This is the outboard half of a loop skid for a toy quadcopter of about 190 g. An inboard half, which will follow your outline, closes it for good along the middle.

Datum: floor level, midway between the legs.
- The body offers two level seats, 17.2 mm across, 81.5 mm above the floor and 95 mm apart. They fall away by 1 degree inboard and outboard.
- Each seat has an 8.2 mm socket, 7.3 mm deep. The rear socket is 0.8 mm longer fore and aft.
- A pilot for a 1.7 × 6 mm screw lies 10.4 mm from each socket's centre, toward the skid's middle, and is driven from below.
- The skid must touch the floor over at least 80 mm, some 10 mm or more outboard of the sockets.

Design load: 9.3 N sideways at the floor under each leg. The skid should be round to the touch and light, since lift is short. Owners replace it themselves.

A solid 9 mm bar has 64 mm² of section and would sink as it cools. A tube with a 0.75 mm wall has 19 mm², so the skid is a tube, moulded in polypropylene as two open halves and welded. Polypropylene bends in a bad landing rather than snapping.

The loop runs flat for 92 mm, turns up into two legs that bow outward at 235 mm radius, and flares to the 17.2 mm seats. Along both seams this half carries a lip 0.7 mm thick that stands up to 1.3 mm into the other half. It locates that half, then bites 0.1 to 0.2 mm into its wall and melts there.

Each leg ends in half of an 8 mm peg, 7 mm high with a 1.1 mm wall. The closed peg takes the bending: 9.3 × 81.5 / 36.4 = 21 MPa, against a yield of about 30. That counts its halves as one. The flare's lips stop 4.5 mm below the seat, and with these alone a sideways load would slide the peg's halves on each other. Apart they would give 9.3 × 81.5 / 12.9 = 59 MPa, about twice the yield. So lips also run up both sides of the peg's bore, from 1 mm below the seat to 5.4 mm above it. They end 0.5 mm short of the peg's end wall, so that the other half closes over them. Above the seat they add 2 × 5.4 × 1.3 = 14 mm² of weld, which carries 138 N of shear at 10 MPa, against a yield in shear of about 30 / √3 = 17, and makes the halves one, but only just. Where the lips cross the split they are 0.76 mm thick with their bite, and carry the same force at 138 / (2 × 5.4 × 0.76) = 17 MPa, which leaves no margin. The welded peg is still to be tested. If its lips shear, they must grow thicker toward the middle of the bore. The screw only keeps it in. Screw holes are 0.6 mm longer fore and aft, because a moulding this long varies in shrinkage. A hole in each peg's end vents the tube.

The part in FreeCAD (millimetres):

```python
"""Skid outer half."""

import math

import FreeCAD as App
import Part
from FreeCAD import Vector

DRAFT = 1
CLEAR_D = 1.9
SKID_D, SKID_WALL, SKID_HALF, SKID_CORNER = 9, 0.75, 59, 13
BOW_R, BOW_Z = 235, 7  # the legs bow outward on this radius
RING_Y, RING_Z, RING_STEP, SPLAY = 51.5, 61, 0.25, 11  # the step in each leg, where its flare begins
ROOT_Z, ROOT_R, KNEE = 81.5, 8.6, 3  # the flare's top; over the last KNEE the middle surface stands upright
FLARE_ROWS = ((66.5, 5.15), (72, 5.9), (77, 7.05), (ROOT_Z, ROOT_R))  # height, radius
LUG_Y, LUG_D, LUG_H, LUG_FLOOR, LUG_WELL_D = 10.4, 5.8, 4.5, 1.5, 3.6
PEG_D = 8
PEG_H = 7
PEG_WALL = 1.1
LUG_SLOT = 0.6
PEG_VENT_W, PEG_VENT_L, PEG_VENT_FLAT = 1.8, 4, 2.4  # a hole in each peg's end vents the skid, and keeps each half's gate clear of the weld
LIP_H, LIP_T, LIP_BITE = 1.3, 0.7, 0.1  # shear joint of the weld: the lip bites 0.1 at the mouth and 0.2 further in
PEG_LIP_FOOT, PEG_LIP_TOP = -1, PEG_H - PEG_WALL - 0.5  # heights over the seat; the lips in a peg start in the seat's floor and stop short of the peg's end wall


def bow(z):
    """How far a skid's middle surface lies inboard at the height z."""
    return math.sqrt(BOW_R**2 - (z - BOW_Z) ** 2) - BOW_R


def leg_centre(z):
    """The middle of a skid's flare at the height z."""
    return Vector(bow(min(z, ROOT_Z - KNEE)), RING_Y - (z - RING_Z) * math.tan(math.radians(SPLAY)), z)


ROOT = leg_centre(ROOT_Z)
LEG_ENDS = [App.Placement(Vector(ROOT.x, end * ROOT.y, ROOT_Z), App.Rotation(Vector(0, 0, 1), 90 + 90 * end)) for end in (-1, 1)]  # +y toward the skid's middle


def on_leg(shape, end=LEG_ENDS[1]):
    """A shape moved to a leg's seat, the rear one's unless told otherwise."""
    return shape.transformed(end.toMatrix())


def mirrored(shape):
    """The front leg's copy of a shape on the rear leg."""
    return shape.mirror(Vector(0, 0, 0), Vector(0, 1, 0))


def polygon(points):
    """A closed outline of lines."""
    return Part.makePolygon(list(points) + [points[0]])


def slot(y, length, d, z0, z1):
    """An upright slot along y, from z0 to z1; the length is between the centres of its ends."""
    r, y0, y1 = d / 2, y - length / 2, y + length / 2
    outline = Part.Wire([
        Part.LineSegment(Vector(r, y0, z0), Vector(r, y1, z0)).toShape(),
        Part.Arc(Vector(r, y1, z0), Vector(0, y1 + r, z0), Vector(-r, y1, z0)).toShape(),
        Part.LineSegment(Vector(-r, y1, z0), Vector(-r, y0, z0)).toShape(),
        Part.Arc(Vector(-r, y0, z0), Vector(0, y0 - r, z0), Vector(r, y0, z0)).toShape(),
    ])
    return Part.Face(outline).extrude(Vector(0, 0, z1 - z0))


def over_seat(z):
    """What lies above a leg's seat at this height. The seat falls to both sides by the skid's draft."""
    reach = 2 * ROOT_R
    fall = reach * math.tan(math.radians(DRAFT))
    corners = ((-reach, z - fall), (0, z), (reach, z - fall), (reach, z + reach), (-reach, z + reach))
    outline = polygon([Vector(x, -reach, h) for x, h in corners])
    return Part.Face(outline).extrude(Vector(0, 2 * reach, 0))


def station(centre, along):
    """A placement across a skid, with x outboard and y in the skid's middle surface."""
    across = along.cross(Vector(bow(centre.z) + BOW_R, 0, centre.z - BOW_Z))
    x_dir = across.cross(along)
    return App.Placement(centre, App.Rotation(x_dir, along.cross(x_dir), along, "ZXY"))


def skid_stations():
    """Placements across the loop, from the front leg's ring to the rear one's."""
    foot, splay, count = SKID_D / 2, math.tan(math.radians(SPLAY)), 60
    leg = Part.BSplineCurve()
    leg.interpolate(
        Points=[Vector(0, RING_Y, RING_Z), Vector(0, SKID_HALF, foot + SKID_CORNER)],
        InitialTangent=Vector(0, splay, -1),
        FinalTangent=Vector(0, 0, -1),
    )
    turn = SKID_CORNER * math.sqrt(0.5)
    corner = Part.Arc(
        Vector(0, SKID_HALF, foot + SKID_CORNER),
        Vector(0, SKID_HALF - SKID_CORNER + turn, foot + SKID_CORNER - turn),
        Vector(0, SKID_HALF - SKID_CORNER, foot),
    )
    floor = Part.LineSegment(Vector(0, SKID_HALF - SKID_CORNER, foot), Vector(0, 0, foot))
    side = Part.Wire([leg.toShape(), corner.toShape(), floor.toShape()])
    half = side.discretize(Number=count // 2 + 1)
    points = [Vector(bow(p.z), -p.y, p.z) for p in half] + [Vector(bow(p.z), p.y, p.z) for p in half[-2::-1]]
    lean = (RING_Z - BOW_Z) / (bow(RING_Z) + BOW_R)
    path = Part.BSplineCurve()
    path.interpolate(
        Points=points,
        InitialTangent=Vector(lean, -splay, -1).normalize(),
        FinalTangent=Vector(-lean, -splay, 1).normalize(),
    )
    length = path.length()
    stations = []
    for k in range(count + 1):
        centre, along = path.getD1(path.parameterAtDistance(length * k / count, path.FirstParameter))
        stations.append(station(centre, along))
    return stations


STATIONS = skid_stations()


def flare_stations(wall):
    """Placements and radii up the rear leg's flare, which turn from square to the leg to level; with a wall, those of its hollow."""
    ring = STATIONS[-1]
    ring_dir = ring.Rotation.multVec(Vector(0, 0, 1))
    rows = [(ring, SKID_D / 2 - wall if wall else SKID_D / 2 + RING_STEP)]
    for z, radius in FLARE_ROWS:
        share = (ROOT_Z - z) / (ROOT_Z - RING_Z)
        along = (ring_dir * share + Vector(0, 0, 1 - share)).normalize()
        rows.append((station(leg_centre(z), along), radius - wall * (1.25 - 0.2 * share)))
    return rows


def circle(radius, plane):
    """A circle across a skid."""
    return Part.Wire(Part.makeCircle(radius)).transformed(plane.toMatrix())


def loft(sections):
    """A smooth solid through the sections."""
    return Part.makeLoft(sections, True, False, False, 8)


def inboard():
    """All that lies inboard of a skid's middle surface."""
    low, knee, high, far, y = -30, ROOT_Z - KNEE, 2 * ROOT_Z, -60, -150
    start, end = Vector(bow(low), y, low), Vector(ROOT.x, y, knee)
    arc = Part.Arc(start, Vector(0, y, BOW_Z), end).toShape()
    lines = Part.makePolygon([end, Vector(ROOT.x, y, high), Vector(far, y, high), Vector(far, y, low), start])
    return Part.Face(Part.Wire([arc] + lines.Edges)).extrude(Vector(0, 300, 0))


def skid_body(wall):
    """A whole skid with its flares, lugs and pegs; with a wall, its hollow."""
    tube = loft([circle(SKID_D / 2 - wall, plane) for plane in STATIONS])
    flare = loft([circle(radius, plane) for plane, radius in flare_stations(wall)])
    if wall:
        peg = Part.makeCylinder(PEG_D / 2 - PEG_WALL, PEG_H + 1, Vector(0, 0, -PEG_WALL - 1))
        leg = flare.cut(on_leg(over_seat(-PEG_WALL))).fuse(on_leg(peg))
    else:
        lug = slot(LUG_Y - 2.5, 5, LUG_D, -LUG_H, 0)
        peg = Part.makeCylinder(PEG_D / 2, PEG_H, Vector(0, 0, -0.5))
        tip = Part.makeCone(PEG_D / 2, (PEG_D - 1) / 2, 0.5, Vector(0, 0, PEG_H - 0.5))
        leg = flare.fuse(on_leg(lug)).cut(on_leg(over_seat(0)))
        leg = leg.multiFuse([on_leg(peg), on_leg(tip)])
    return tube.multiFuse([leg, mirrored(leg)])


def peg_vent(top):
    """The six-sided hole through a peg's end, carried up to this height."""
    x, point, flat = PEG_VENT_W / 2, PEG_VENT_L / 2, PEG_VENT_FLAT / 2
    z = PEG_H - 2 * PEG_WALL
    corners = ((0, -point), (x, -flat), (x, flat), (0, point), (-x, flat), (-x, -flat))
    outline = polygon([Vector(u, v, z) for u, v in corners])
    return Part.Face(outline).extrude(Vector(0, 0, top - z))


def skid_room():
    """The hollow of a skid with its vents, and the wells for its screws."""
    clear = slot(LUG_Y, LUG_SLOT, CLEAR_D, -LUG_FLOOR - 1, 0.5)
    well = slot(LUG_Y, LUG_SLOT, LUG_WELL_D, -LUG_H - 0.3, -LUG_FLOOR)
    holes = [peg_vent(PEG_H + 0.5), clear.fuse(well)]
    return skid_body(SKID_WALL).multiFuse([on_leg(hole, end) for end in LEG_ENDS for hole in holes])


def weld_lips():
    """The outer half's lips along both seams, round the loop, up each flare and in each peg. They locate the inner half, and melt into its wall as it is driven home."""
    def section(plane, bore, edge):
        root = math.sqrt(2 * bore * LIP_T) + 0.1
        corners = (
            (0.2, LIP_BITE + 0.01),
            (0.4 - LIP_H, LIP_BITE - 0.02),
            (-LIP_H, -0.25),
            (-LIP_H, 0.07 - LIP_T),
            (root, -LIP_T),
            (root - 0.3, -0.25),
        )
        return polygon([plane.multVec(Vector(x, edge * (bore + y), 0)) for x, y in corners])

    lips = []
    for edge in (1, -1):
        flare = loft([section(plane, bore, edge) for plane, bore in flare_stations(SKID_WALL)[:-1]])
        lips += [loft([section(plane, SKID_D / 2 - SKID_WALL, edge) for plane in STATIONS]), flare, mirrored(flare)]
        foot = station(ROOT + Vector(0, 0, PEG_LIP_FOOT), Vector(0, 0, 1))
        peg_lip = Part.Face(section(foot, PEG_D / 2 - PEG_WALL, edge)).extrude(Vector(0, 0, PEG_LIP_TOP - PEG_LIP_FOOT))  # makes the peg's halves one in bending
        lips += [peg_lip, mirrored(peg_lip)]
    return lips


half = skid_body(0).cut(inboard())
half = half.cut(skid_room())
half = half.multiFuse(weld_lips())

result = half
Part.show(result)
```
